- Props a spring-loaded clutch in its hand-drive position, and must fall over when the motor starts.
- Datum: the pivot pin's axis. The pin is 4.95 mm in diameter.
- A flat steel plate faces the pin. It stands 19.2 mm away when the clutch is propped and 11.5 mm when it is released. The motor turns it at 66 rpm, either way; the strut meets it about 21 mm from its centre.
- Room along the pin: 3.5 mm.
- A hairpin spring holds the strut upright by a 3 mm peg, 7.1 mm from the pin and 109° from the line to the plate. It resists tipping with about 3 N mm.
- Load when propped: 23 N toward the plate.
- Greased steel surfaces.
- Make 600 a year.

The strut has to stand under 23 N yet topple from friction alone, so the width of its foot decides the design. The foot is a 2 mm radius cut flat at 19.2 mm, which leaves a flat 1.25 mm wide. To tip over its edge, friction must beat 23 × 0.62 + 3 = 17 N mm with a lever of 19.2 mm. The pin carries the same 23 N and drags at a radius of 2.5 mm, which leaves 16.7 mm of that lever. A coefficient of about 0.045 is enough, and greased steel normally gives more. The rounded corners let the foot trail on the plate afterwards.

The outline is flat, so it is laser-cut from 2.5 mm 42CrMo4 and its two holes are reamed in a jig. The pivot hole is 5 mm in a hub of 4.5 mm radius. An ear 7 mm wide carries the peg in a 2.98 mm press-fit hole, with 2 mm of metal round it. Stress at the foot is only 23 / (1.25 × 2.5) = 7 MPa.

The model, in CadQuery:

```python
"""Strut."""

import math
import cadquery as cq


def polar(radius, angle):
    return radius * math.cos(math.radians(angle)), radius * math.sin(math.radians(angle))


DRIVE_X = 72
WHEEL_W = 14
WHEEL_TO = DRIVE_X + WHEEL_W / 2
LEVER_X = 88
LEVER_Z = -25
WHEEL_FACE = WHEEL_TO + 4
FORK_T = 8
FORK_FLAT = 2
FORK_X = LEVER_X + FORK_FLAT
STRUT_T = 2.5
STRUT_HUB = 4.5
STRUT_L = 17.3
STRUT_FOOT = 2
STRUT_FACE = 19.2
PLATE_FACE, PIVOT_X = WHEEL_FACE - 0.5, FORK_X + FORK_T / 2
LATCH = math.degrees(math.asin((PLATE_FACE + STRUT_FACE - LEVER_X) / math.hypot(PIVOT_X - LEVER_X, LEVER_Z)) - math.atan2(PIVOT_X - LEVER_X, -LEVER_Z))  # degrees that the clutch's lever, which carries the pin, has swung when the strut props it
HAIRPIN_WIRE = 0.4
HAIRPIN_R = 2.9
FORK_PEG, STRUT_PEG, FORK_PEG_R = (2, 8), (3, 6), 10
HAIRPIN_LEAN = math.degrees(math.asin((HAIRPIN_R - (FORK_PEG[0] + HAIRPIN_WIRE) / 2) / FORK_PEG_R))
STRUT_PEG_AT = polar((HAIRPIN_R - (STRUT_PEG[0] + HAIRPIN_WIRE) / 2) / math.sin(math.radians(HAIRPIN_LEAN)), 90 + LATCH)


def strut_blank():
    """It points along +x from its pin; the flat on its foot is narrow enough to topple."""
    lean = math.degrees(math.acos((STRUT_HUB - STRUT_FOOT) / STRUT_L))
    (x0, y0), (x1, y1) = polar(STRUT_HUB, lean), polar(STRUT_FOOT, lean)
    ear = math.hypot(*STRUT_PEG_AT)
    ear_w = STRUT_PEG[0] + 4
    lug = (
        cq.Workplane("XY")
        .transformed(rotate=(0, 0, 90 + LATCH))
        .center(ear / 2, 0)
        .slot2D(ear + ear_w, ear_w)
        .extrude(STRUT_T)
    )
    flat = (
        cq.Workplane("XY")
        .box(STRUT_FOOT, 2 * STRUT_FOOT, STRUT_T, centered=(False, True, False))
        .translate((STRUT_FACE, 0, 0))
    )
    return (
        cq.Workplane("XY")
        .moveTo(x0, y0)
        .lineTo(STRUT_L + x1, y1)
        .threePointArc((STRUT_L + STRUT_FOOT, 0), (STRUT_L + x1, -y1))
        .lineTo(x0, -y0)
        .threePointArc((-STRUT_HUB, 0), (x0, y0))
        .close()
        .extrude(STRUT_T)
        .union(lug)
        .cut(flat)
    )


result = (
    strut_blank()
    .faces(">Z")
    .workplane(origin=(0, 0, 0))
    .hole(5)
    .pushPoints([STRUT_PEG_AT])
    .hole(STRUT_PEG[0] - 0.02)
)
```
